A robot's turret needs a sacrificial end stop for its turn about the vertical axis. The part hangs from an aluminium turret, 183 mm from that axis, in a blind socket 30 mm across and 66 deep that opens downward. The socket's roof is 10 mm thick and has a 9 mm hole, reached from above.

On the fixed base stands a lug, 36 mm wide, opposite the socket when the turret is at zero. The lug's top is 45 mm below the socket's mouth, and the base leaves 19 mm of free depth below that top. Contact must come at 171° either way. A full-speed overrun brings 1,400 J. The part must absorb that without putting more than 50 kN on socket or lug, and may be scrap afterwards. It has to be quick to replace. Indoor use, 1,000 a year.

Something has to yield, and it should be the cheap part. A pin that bends at a nearly constant moment limits the force and takes up the energy, so it is turned from S355 and left soft.

The shank is 29.9 mm for the 30 mm socket. Its plastic moment is 345 × 30³ / 6 = 1.55 kN m at minimum yield, and about 1.9 as the steel hardens. Over the 45 mm lever that is 42 kN. This holds only for bar near the bottom of the grade: S355 may reach 630 MPa in tension, and such a pin would push with up to 630 × 30³ / 6 / 45 = 63 kN, which is 13 over the limit. 50 kN allows 500 MPa, so the bar must be bought with a tensile strength of 470 to 500 MPa on its certificate before any pins are made. A 40 mm pin would give about 100 kN. The 1,400 J is used up in 1,400 / 1,900 = 0.74 rad, or 42° of bend.

The free end is 62 long, which gives 17 of overlap, and tapers to 18. The taper spreads the bend: 15 mm from the mouth the stress is still 90% of that at the mouth. At the lug's top the pin is 21.3 across, which sets contact at 171°. An M8 thread, 18 deep, in the upper end takes one screw through the roof. The pin is zinc-plated.

The part in CadQuery (millimetres):

```python
"""J1 stop pin, drawn upside down: z = 0 is the socket's mouth, and +z points down to the free end.
J1_SOCKET_Z and J1_PIN_Z are the heights of mouth and free end over the base's foot."""

import math
import cadquery as cq

PITCH = {3: 0.5, 4: 0.7, 5: 0.8, 6: 1, 8: 1.25, 10: 1.5, 12: 1.75, 16: 2}
J1_PIN_D, J1_PIN_TIP, J1_PIN_Z, J1_PIN_THREAD = 30, 18, 210, 18
J1_SOCKET_Z = 272
J1_SOCKET_L = 66


def tap_drill(m, depth):
    """Diameter and depth of the hole under a thread."""
    return round(m - PITCH[m] + 0.01, 1), depth + 2 * PITCH[m]


def spun(points):
    return cq.Workplane("XZ").polyline(points).close().revolve(360, (0, 0, 0), (0, 1, 0))


def tapped(m, depth, z):
    """What a tapped hole takes away, going up from its mouth at z."""
    core, deep = tap_drill(m, depth)
    point = math.tan(math.radians(20))
    return spun([(0, z - 1), (m / 2, z - 1), (m / 2, z + depth), (core / 2, z + depth),
                 (core / 2, z + deep), (0, z + deep + core / 2 * point)])


J1_PIN_OUT = J1_SOCKET_Z - J1_PIN_Z
r = (J1_PIN_D - 0.1) / 2

pin = spun([(0, -J1_SOCKET_L), (r - 1, -J1_SOCKET_L), (r, -J1_SOCKET_L + 1), (r, 0),
            (J1_PIN_TIP / 2, J1_PIN_OUT - 0.5), (J1_PIN_TIP / 2 - 0.5, J1_PIN_OUT), (0, J1_PIN_OUT)])
pin = pin.cut(tapped(8, J1_PIN_THREAD, -J1_SOCKET_L))

result = pin
```
